Two copper charging strips at the back of a robot need an insulating carrier. Each strip is 120 × 15 × 5 mm, and they lie level, 15 mm above and below the carrier's centre, with M4 screws 45 mm to either side. At one end the screw is also the terminal, and a nut 7 mm across flats and 5 high is tightened on the strip's back. Behind stands a steel bracket, 60 wide, with two 5.5 mm holes 20 mm either side of centre. The bracket's face is 15 mm inside the robot's skin, and the strips must stand 3 mm proud of the skin. The opening in the skin is 133 × 63. The strips carry 29.2 V and 10 A. If the robot backs into a wall, up to 470 N can land on one end of the strips. Indoors, wiped with disinfectant, 200 a year.

Acetal insulates, takes threads and stands the cleaning. At 200 a year the block is milled from plate, from one face, without a mould.

It is 130 × 60 × 15, which leaves 1.5 mm all round in the opening. Two grooves 2 mm deep and 15.4 wide keep the strips straight and put their faces 3 mm proud; 14.6 mm of plastic stays between them.

Plastic creeps under a clamped contact. So at the terminal end a pocket, 12 mm across and 5.5 deep, takes the nut that sits directly on the copper, and no contact pressure passes through the block.

The ends overhang the bracket by 35 mm, which leaves the screws and terminals free behind. A 470 N knock at a strip's end, 30 mm out from the bracket, gives 14 N m. On 60 × 13²/6 = 1,690 mm³ that is 8 MPa.

The model, in OpenSCAD:

```openscad
// Dock block, lying on its back: z = 0 is the bracket's face, and z points out through the skin.

$fn = 96;
eps = 0.01;

REAR = 410;
DOCK_W = 130;
DOCK_H = 60;
DOCK_Y = 395;
DOCK_SCREW_X = 20;
STRIP_W = 15;
STRIP_PITCH = 30;
STRIP_SUNK = 2;
STRIP_SCREW_X = 45;
// a nut clamps each strip to its terminal screw, metal on metal
NUT_POCKET_D = 12;
NUT_POCKET_DEPTH = 5.5;
CLEAR_4 = 4.5;  // ISO 273 medium

SIDES = [-1, 1];
DOCK_T = REAR - DOCK_Y;
DOCK_R = 3;
STRIP_GROOVE = STRIP_W + 0.4;
TERMINAL_SCREWS = [for (b = SIDES) [-STRIP_SCREW_X, b * STRIP_PITCH / 2]];
STRIP_SCREWS = [for (a = SIDES, b = SIDES) [a * STRIP_SCREW_X, b * STRIP_PITCH / 2]];
DOCK_SCREWS = [for (side = SIDES) [side * DOCK_SCREW_X, 0]];

// Circles of one diameter at their spots.
module holes(d, spots) {
    for (spot = spots)
        translate(spot)
            circle(d = d);
}

module rounded_rectangle(w, h, r) {
    offset(r = r)
        square([w - 2 * r, h - 2 * r], center = true);
}

module block() {
    difference() {
        linear_extrude(DOCK_T)
            difference() {
                rounded_rectangle(DOCK_W, DOCK_H, DOCK_R);
                holes(CLEAR_4, STRIP_SCREWS);
                holes(5, DOCK_SCREWS);
            }

        // strip grooves
        for (side = SIDES)
            translate([-DOCK_W / 2 - eps, side * STRIP_PITCH / 2 - STRIP_GROOVE / 2, DOCK_T - STRIP_SUNK])
                cube([DOCK_W + 2 * eps, STRIP_GROOVE, STRIP_SUNK + eps]);

        // nut pockets
        translate([0, 0, DOCK_T - STRIP_SUNK - NUT_POCKET_DEPTH])
            linear_extrude(NUT_POCKET_DEPTH + eps)
                holes(NUT_POCKET_D, TERMINAL_SCREWS);
    }
}

block();
```
